- Keeps a gel frame in the front of a spotlight that may hang upside down; a thumb opens it.
- Sizes count from the hinge pin's axis: forward along the beam, up away from it.
- Pin: 3 mm, through two fixed ears that measure 25 mm over their outer faces. Their flat tops are 5.5 mm above the pin. Behind, they slope so that a face 5.5 mm from the pin lands after 60 degrees.
- Frame: 1.6 mm thick, its back 14.6 mm ahead of the pin and its top edge 3.9 mm above it. It leaves upwards.
- A torsion spring between the ears pushes up on the latch behind the pin, with 0.07 N m closed and 0.15 N m open.
- Thumb force under 15 N; a 50 N shove must do no harm.
- Dry rooms; 4,000 a year.

One strip can be hook, lid and thumb tab, with an ear folded down at each side for the pin. The latch is laser cut from 1.5 mm DC01, bent and zinc plated.

The lid's underside is 5.5 mm above the pin, so it rests on the fixed ears when closed and lands flat on their slope when open. The latch's own ears stand 0.8 mm outside the fixed ones, which makes room for the 0.8 mm inside bend radius. The pin holes are 3.3 mm.

The hook reaches 5.6 mm below the frame's top edge. After 60 degrees its tip is 3.8 mm behind the frame; after 45 degrees it would clear by only 0.3 mm.

The tab is 14 mm long and rises at 40 degrees. Pressed down at its tip, 17 mm behind the pin, it starts to move at 0.07/0.017 = 4 N and needs 0.15/0.022 = 7 N when open. A 50 N shove in the worst direction has a 15 mm lever to the tab's root beside the ears: 760 N mm/8.25 mm³ = 92 MPa. DC01 yields at about 140 MPa or more.

The model, in OpenSCAD:

```openscad
// Latch.

$fn = 96;

CLIP_T = 2;
FLANGE_Z = 107;
LIP_Z = 117;
EAR_X = 10.5;
EAR_H = 11;
PIN_HOLE = 3.3;
PIN_BACK = 7;
LATCH_T = 1.5;
LATCH_R = 0.8;
LATCH_W = 22;
LATCH_EAR = [-5, 9];
HOOK_L = 8;
KNEE_Z = -6.5;
THUMB_L = 14;
THUMB_ANGLE = 40;
CORNER_R = 3;
PIN_Z = FLANGE_Z - PIN_BACK;
LATCH_X = EAR_X + CLIP_T + LATCH_R;
eps = 0.01;

ear = LATCH_X + LATCH_T / 2;
plate = (EAR_H + LATCH_T) / 2;
half = LATCH_T / 2;

hook = LIP_Z - PIN_Z + half;
thumb = [KNEE_Z - THUMB_L * cos(THUMB_ANGLE), plate + THUMB_L * sin(THUMB_ANGLE)];
across = [half * sin(THUMB_ANGLE), half * cos(THUMB_ANGLE)];

// points of an arc about c, from angle a to angle b
function arc(c, r, a, b) =
    let (n = ceil(abs(b - a) * $fn / 360))
    [for (i = [0:n]) let (t = a + (b - a) * i / n) c + r * [cos(t), sin(t)]];

// the ears, bent down from the plate
module ears() {
    bend_x = ear - half - LATCH_R;
    bend_y = plate - half - LATCH_R;

    intersection() {
        translate([0, 0, LATCH_EAR[0] - eps])
            linear_extrude(LATCH_EAR[1] - LATCH_EAR[0] + 2 * eps)
                polygon(concat(
                    [[-ear - half, -EAR_H / 2]],
                    arc([-bend_x, bend_y], LATCH_R + LATCH_T, 180, 90),
                    arc([bend_x, bend_y], LATCH_R + LATCH_T, 90, 0),
                    [[ear + half, -EAR_H / 2], [ear - half, -EAR_H / 2]],
                    arc([bend_x, bend_y], LATCH_R, 0, 90),
                    arc([-bend_x, bend_y], LATCH_R, 90, 180),
                    [[-ear + half, -EAR_H / 2]]
                ));

        // side outline with the rounded ear ends, drawn as (z, y)
        rotate([0, -90, 0])
            linear_extrude(2 * (ear + half + eps), center = true)
                hull() {
                    for (z = [LATCH_EAR[0] + CORNER_R, LATCH_EAR[1] - CORNER_R])
                        translate([z, -EAR_H / 2 + CORNER_R])
                            circle(CORNER_R);
                    translate([LATCH_EAR[0], 0])
                        square([LATCH_EAR[1] - LATCH_EAR[0], plate + half + eps]);
                }
    }
}

// cutter that rounds both corners of a strip end lying on y = 0
module end_corners() {
    linear_extrude(LATCH_T + 2 * eps, center = true)
        for (side = [0, 1])
            mirror([side, 0])
                translate([LATCH_W / 2 - CORNER_R, -CORNER_R])
                    difference() {
                        square(CORNER_R + eps);
                        circle(CORNER_R);
                    }
}

// the strip with the thumb tab and the hook, its section drawn as (z, y)
module strip() {
    knee_bend = [
        KNEE_Z + (half + LATCH_R) * tan(THUMB_ANGLE / 2),
        plate + half + LATCH_R
    ];
    hook_bend = [hook - half - LATCH_R, plate - half - LATCH_R];

    difference() {
        rotate([0, -90, 0])
            linear_extrude(LATCH_W, center = true)
                polygon(concat(
                    [thumb + across],
                    arc(knee_bend, LATCH_R, -90 - THUMB_ANGLE, -90),
                    arc(hook_bend, LATCH_R + LATCH_T, 90, 0),
                    [[hook + half, plate - HOOK_L], [hook - half, plate - HOOK_L]],
                    arc(hook_bend, LATCH_R, 0, 90),
                    arc(knee_bend, LATCH_R + LATCH_T, -90, -90 - THUMB_ANGLE),
                    [thumb - across]
                ));

        translate([0, thumb[1], thumb[0]])
            rotate([THUMB_ANGLE - 90, 0, 0])
                end_corners();

        translate([0, plate - HOOK_L, hook])
            rotate([0, 0, 180])
                end_corners();
    }
}

module pin() {
    rotate([0, 90, 0])
        cylinder(h = 4 * ear, d = PIN_HOLE, center = true);
}

difference() {
    union() {
        ears();
        strip();
    }
    pin();
}
```
